Last gear of a small reduction drive. A robot vacuum cleaner uses four: one for each drive wheel and one for each side brush, 200,000 a year.

Interfaces, in mm; heights from the shoulder on the axle:
- Pinion: acetal, 12 teeth, module 0.6, pressure angle 20 degrees, profile shift +0.3, centre distance 17.4, toothed from 0 to 5.2.
- Ratio 3.83 to 1.
- Axle: steel, knurled, 4.2 across, with a 4.97 shoulder at height 0. The gear may not slip on it.
- Bush: bronze, 9 across, round the axle below the gear; its end lies at height -0.1.
- A larger wheel on the pinion's shaft passes over this gear from height 5.2 up.
- Torque: 0.1 N m in steady running, 0.5 N m when a wheel stalls.
- It runs dry, and should be quiet.

The ratio gives 46 teeth. At a centre distance of 17.4 they need a profile shift of -0.3, which balances the pinion's. I mould the gear, as 200,000 a year rule out cutting teeth. Acetal is the usual plastic for small gears, but the pinion is acetal too, and acetal running dry on acetal squeaks and wears fast. So the gear is unfilled PBT, which runs dry and quietly on acetal.

Stall decides the width. The teeth carry 0.5/0.0138 = 36 N. At 4.2 wide, with a form factor of 0.35, that is 36/(4.2 × 0.6 × 0.35) = 41 MPa, below PBT's yield of about 55. In steady running it is a fifth of that. The width also leaves 1 mm below the wheel that passes over.

Recesses 1.2 deep on both faces leave a 1.8 web between rim and hub, so the section is more even and the gear shrinks round.

The bore is 4.12, a grip of 0.08 on the knurl, with a lead-in at each end so it can be pressed on either way up. Its hold at 0.5 N m is to be tested. The gate is on the web beside the hub, away from the teeth. There its stub stays within the recess and clears the bush, whichever way up the gear is.

The model, in CadQuery:

```python
"""Output gear, moulded in unfilled PBT: its pinion is acetal, and they run dry."""

import math
import cadquery as cq


def polar(r, angle):
    return r * math.cos(math.radians(angle)), r * math.sin(math.radians(angle))


LEAD_IN = 0.3  # chamfer at the mouth of a close bore
MODULE = 0.6
GEAR_Z = 46
SHIFT = 0.3
BACKLASH = 0.12
OUTPUT_W = 4.2
SEAT_D = 4.2
GRIP = 0.08


def bore(d, mouth, end):
    """A straight hole with a lead-in at its mouth."""
    r, neck = d / 2, mouth + math.copysign(LEAD_IN, end - mouth)
    return (
        cq.Workplane("XZ")
        .polyline([(0, mouth), (r + LEAD_IN, mouth), (r, neck), (r, end), (0, end)])
        .close()
        .revolve(360, (0, 0), (0, 1))
    )


def spur(teeth, shift):
    """An involute gear's outline, with a tooth on +x."""
    pitch, pressure = MODULE * teeth / 2, math.radians(20)
    base, root, tip = pitch * math.cos(pressure), pitch + MODULE * (shift - 1.25), pitch + MODULE * (shift + 1)
    thick = MODULE * (math.pi / 2 + 2 * shift * math.tan(pressure)) - BACKLASH / 2

    def half(r):
        angle = math.acos(min(base / r, 1))
        return math.degrees(thick / (2 * pitch) + math.tan(pressure) - pressure - math.tan(angle) + angle)

    radii = (root, (root + tip) / 2, tip)
    profile = cq.Workplane("XY").moveTo(*polar(root, -half(root)))
    for k in range(teeth):
        up, down = ([polar(r, 360 * k / teeth + way * half(r)) for r in radii[::-way]] for way in (-1, 1))
        if k > 0:
            profile = profile.lineTo(*up[0])
        profile = profile.threePointArc(up[1], up[2]).lineTo(*down[0]).threePointArc(down[1], down[2])
    return profile.close()


gear = spur(GEAR_Z, -SHIFT).extrude(OUTPUT_W)
for z in (0, OUTPUT_W - 1.2):
    gear = gear.cut(cq.Workplane("XY", origin=(0, 0, z)).circle(21.5 / 2).circle(9.5 / 2).extrude(1.2))
for mouth in (0, OUTPUT_W):
    gear = gear.cut(bore(SEAT_D - GRIP, mouth, OUTPUT_W / 2))

result = gear
```
